Last gear of a robot's forearm drive; it turns a hollow shaft by ±300°. Heights are from the floor of the gear case.

- Shaft: ground end Ø130.02, end face at 5 mm, twelve M10 threads on Ø110 for screws of class 12.9.
- A cable tube Ø90 runs through the middle.
- A taper bearing's inner ring, with a shim 130 × 160 on it, ends at height 0 and must be held there.
- Pinion: 14 teeth, module 3, 25° pressure angle, shift +0.2, from 2 to 53 mm; centre distance 156 mm.
- Another wheel overlaps the gear from 55 mm up.
- Torque 1,135 N m rated, 2,600 N m peak, in oil.
- Tooth flanks can't be ground after hardening.
- 1,200 a year.

A centre distance of 156 mm with a 14-tooth pinion of module 3 leaves 90 teeth; a shift of −0.2 balances the pinion's. The teeth run from 3 to 52 mm: clear of the floor, and 3 mm under the next wheel. At peak, 2,600 N m / 0.135 m = 19.3 kN acts on 49 mm of face, 131 N/mm² over width and module, which asks for case-hardened 16MnCr5.

The blank is turned from a ring, then hobbed to its finished flanks. Each tooth is thinned by 0.02 modules, so that hardening distortion doesn't bind the mesh.

A recess, ground to Ø130.04, centres the gear on the shaft with 0.02 mm of play. The rim round it, Ø148, presses on the shim and so holds the bearing. Twelve screws clamp a 13 mm web and carry the torque by friction: at 50 kN each and a friction of 0.12, 12 × 50 kN × 0.12 × 0.055 m = 3,960 N m, against 2,600 N m at peak. Class 8.8 would fall short. Above the web the gear is hollowed to Ø230, which saves weight and gives room for the screw heads. A 92 mm bore passes the cable tube.

The model, in FreeCAD:

```python
"""Roll gear."""

import math
import FreeCAD as App
import Part
from FreeCAD import Vector


def polar(radius, angle, z=0):
    return Vector(radius * math.cos(math.radians(angle)), radius * math.sin(math.radians(angle)), z)


def ring(d, count, z=0):
    return [polar(d / 2, 360 * k / count, z) for k in range(count)]


EDGE = 0.3  # the chamfer on the turned edges
SNUG = 0.02  # interference of bearing rings and pins
PILOT_PLAY = 0.02  # between an output gear and the ground seat that centres it
BACKLASH = 0.02
MODULE, TEETH, Z0, Z1, SHIFT, ANGLE = 3, 90, 3, 52, -0.2, 25
REAR_BEARING = (130, 180, 32)
ROLL_HUB, ROLL_WEB = 5, 18  # the floor of the recess that centres the gear on the arm shaft, and the face under the screws
ROLL_GEAR_SCREWS = ring(110, 12, ROLL_HUB - 1)
SCREW_CLEARANCE = 11


def spun(points):
    """A solid of revolution from (radius, z) points."""
    outline = [Vector(r, 0, z) for r, z in points]
    return Part.Face(Part.makePolygon(outline + outline[:1])).revolve(Vector(0, 0, 0), Vector(0, 0, 1), 360)


def toothed_disc():
    """Involute teeth on a disc, one of them on +x; each flank is drawn as an arc."""
    angle = math.radians(ANGLE)
    base = MODULE * TEETH / 2 * math.cos(angle)
    top = MODULE * (TEETH + 2 + 2 * SHIFT) / 2
    root = top - 2.25 * MODULE
    centre = (root + top) / 2

    def involute(a):
        return math.tan(a) - a

    def half(r):
        """Half the angle that a tooth spans at radius r."""
        return math.degrees((math.pi / 2 + 2 * SHIFT * math.tan(angle) - BACKLASH) / TEETH
                            + involute(angle) - involute(math.acos(base / r)))

    edges = []
    for k in range(TEETH):
        middle = 360 * k / TEETH
        rising = [polar(r, middle - half(r), Z0) for r in (root, centre, top)]
        falling = [polar(r, middle + half(r), Z0) for r in (top, centre, root)]
        following = polar(root, middle + 360 / TEETH - half(root), Z0)
        edges += [
            Part.Arc(*rising).toShape(),
            Part.LineSegment(rising[-1], falling[0]).toShape(),
            Part.Arc(*falling).toShape(),
            Part.LineSegment(falling[-1], following).toShape(),
        ]
    return Part.Face(Part.Wire(edges)).extrude(Vector(0, 0, Z1 - Z0))


hub = spun([(0, 0), (74 - EDGE, 0), (74, EDGE), (74, Z0), (0, Z0)])

pilot = (REAR_BEARING[0] + SNUG + PILOT_PLAY) / 2
bore = spun([
    (0, 0),
    (pilot + EDGE, 0), (pilot, EDGE), (pilot, ROLL_HUB),
    (46 + EDGE, ROLL_HUB), (46, ROLL_HUB + EDGE),
    (46, ROLL_WEB - EDGE), (46 + EDGE, ROLL_WEB),
    (115, ROLL_WEB), (115, Z1 - EDGE), (115 + EDGE, Z1),
    (0, Z1),
])

screw_holes = [Part.makeCylinder(SCREW_CLEARANCE / 2, ROLL_WEB - ROLL_HUB + 2, p) for p in ROLL_GEAR_SCREWS]

result = toothed_disc().fuse(hub).removeSplitter().cut(bore).cut(screw_holes)
Part.show(result)
```
